Suction holds a window cleaning robot on the glass, and this rotor makes it. Measure downward from the shoulder on the motor's shaft, where the 4 mm journal ends.

- Duty: 19,000 rpm, anticlockwise from above, about 2,700 Pa; shaft torque 16 mN m, peak 22 mN m.
- Shaft below the shoulder: 3 mm with a flat 0.4 mm deep; M3 thread from 7.6 to 12.9 mm down, for a 7 mm washer and a lock nut.
- Front shroud, a separate flat ring joined to this part for good: 70.6 mm across, 1.6 mm thick, eye 25.5 mm, inner face 8.1 mm down. Sockets in it, 0.5 mm deep, take the blades.
- Housing: 75.5 mm across inside, with its roof 2.3 mm above the shoulder. The heads of the motor's three M3 screws hang from the roof to 0.1 mm below the shoulder, 7.7 to 13.3 mm from the axis. Through four openings in the roof, 21 to 35.5 mm from the axis, the air leaves and a cutter can reach the rotor's back.
- The finished rotor must be balanced to G 6.3.
- Damp air with some dust. 50,000 a year.

Pressure comes from rim speed. At 19,000 rpm a 70 mm rotor reaches 70 m/s, and 1.2 x 70² / 2 gives 2,900 Pa shut off, enough for 2,700 Pa with some leakage. It leaves 2.7 mm to the housing all round.

Glass-filled polyamide, moulded in one piece, carries this easily: the stress at the bore is about 0.84 x 1,370 x 70² = 6 MPa. It also welds to a shroud of the same plastic.

Nine backward-curved vanes stand on a 1.6 mm back plate. They are 6 mm long, of which 0.5 mm sits in the shroud, so the air channel is 5.5 mm high. They taper slightly to leave the mould.

The hub is 7.6 mm long, exactly from the shoulder to the start of the thread, so that the nut clamps it. Its bore has a flat for the torque and is 0.03 mm tight, so that it runs true. It stands 1 mm above the back plate, which keeps the plate 0.9 mm clear of the motor's screw heads.

A raised land, 3 mm wide near the rim of the back, is there to be milled for balance.

The model, in FreeCAD:

```python
"""Impeller. Welded to its shroud and fitted to its motor, it is balanced to G 6.3 by milling the land on its back.

z points up from the shroud's outer face, which lies 9.7 mm below the shoulder on the motor's shaft.
"""

import math
import FreeCAD as App
import Part
from FreeCAD import Vector

DRAFT = 1
PRESS = 0.03
IMPELLER_D = 70
EYE_D = 25.5
IMPELLER_T = 1.6
VANE_H = 5.5
VANES = 9
VANE_T = 1.3
VANE_SWEEP = 55
VANE_SEAT = 0.5
FAN_SHAFT_D = 3
FAN_SHAFT_FLAT = 0.4
FAN_HUB_D = 7
FAN_HUB_Z = 2.1
FAN_HUB_H = 1
BALANCE_LAND = (3, 0.7)


def tan(degrees):
    return math.tan(math.radians(degrees))


def polar(radius, degrees, z):
    return Vector(radius * math.cos(math.radians(degrees)), radius * math.sin(math.radians(degrees)), z)


def post(d, z0, z1, draft=0.0):
    """A round boss, hole or core pin from z0 to z1. It is d across at z1, and wider toward z0 by the draft."""
    high, base, direction = abs(z1 - z0), Vector(0, 0, z0), Vector(0, 0, z1 - z0)
    if draft:
        return Part.makeCone(d / 2 + high * tan(draft), d / 2, high, base, direction)
    return Part.makeCylinder(d / 2, high, base, direction)


def vane_section(thick, z):
    """A slot of the given thickness along the vane's arc, with round ends."""
    inner, outer = EYE_D / 2 + 1.5, IMPELLER_D / 2 - 1.3
    start = polar(inner, 0, z)
    middle = polar((inner + outer) / 2, -0.62 * VANE_SWEEP, z)
    end = polar(outer, -VANE_SWEEP, z)
    center = Part.Arc(start, middle, end).toShape().Curve.Center
    # Half the thickness, square to the arc at each point
    a, b, c = [(p - center).normalize() * (thick / 2) for p in (start, middle, end)]
    # The arc runs clockwise from start to end
    up = Vector(0, 0, 1)
    arcs = [
        Part.Arc(start + a, middle + b, end + c),
        Part.Arc(end + c, end + c.cross(up), end - c),
        Part.Arc(end - c, middle - b, start - a),
        Part.Arc(start - a, start - a.cross(up), start + a),
    ]
    return Part.Wire([arc.toShape() for arc in arcs])


def vanes(thick, z, high, draft):
    """Backward-curved vanes, for an impeller that turns anticlockwise."""
    root = vane_section(thick, z)
    tip = vane_section(thick - 2 * high * tan(draft), z - high)
    vane = Part.makeLoft([root, tip], True, True)
    return [vane.rotated(Vector(0, 0, 0), Vector(0, 0, 1), i * 360 / VANES) for i in range(VANES)]


def fan_shaft(play, z0, z1):
    d = FAN_SHAFT_D + play
    flat = Part.makeBox(d, 2 * d, z1 - z0 + 2, Vector(d / 2 - FAN_SHAFT_FLAT, -d, z0 - 1))
    return post(d, z0, z1).cut(flat)


plate_z = IMPELLER_T + VANE_H
back_z = plate_z + IMPELLER_T

land = post(IMPELLER_D - 1, back_z, back_z + BALANCE_LAND[1], 10 * DRAFT)
land = land.cut(post(IMPELLER_D - 1 - 2 * BALANCE_LAND[0], back_z + BALANCE_LAND[1], back_z, 10 * DRAFT))

impeller = post(IMPELLER_D, plate_z, back_z)
impeller = impeller.multiFuse(
    vanes(VANE_T + 0.1, plate_z, VANE_H + VANE_SEAT, DRAFT * 0.7)
    + [
        post(FAN_HUB_D, plate_z, FAN_HUB_Z, 3 * DRAFT),
        land,
        post(FAN_HUB_D, back_z, back_z + FAN_HUB_H, 3 * DRAFT),
    ]
).removeSplitter()
impeller = impeller.cut(fan_shaft(-PRESS, 0, back_z + FAN_HUB_H))

result = impeller
Part.show(result)
```
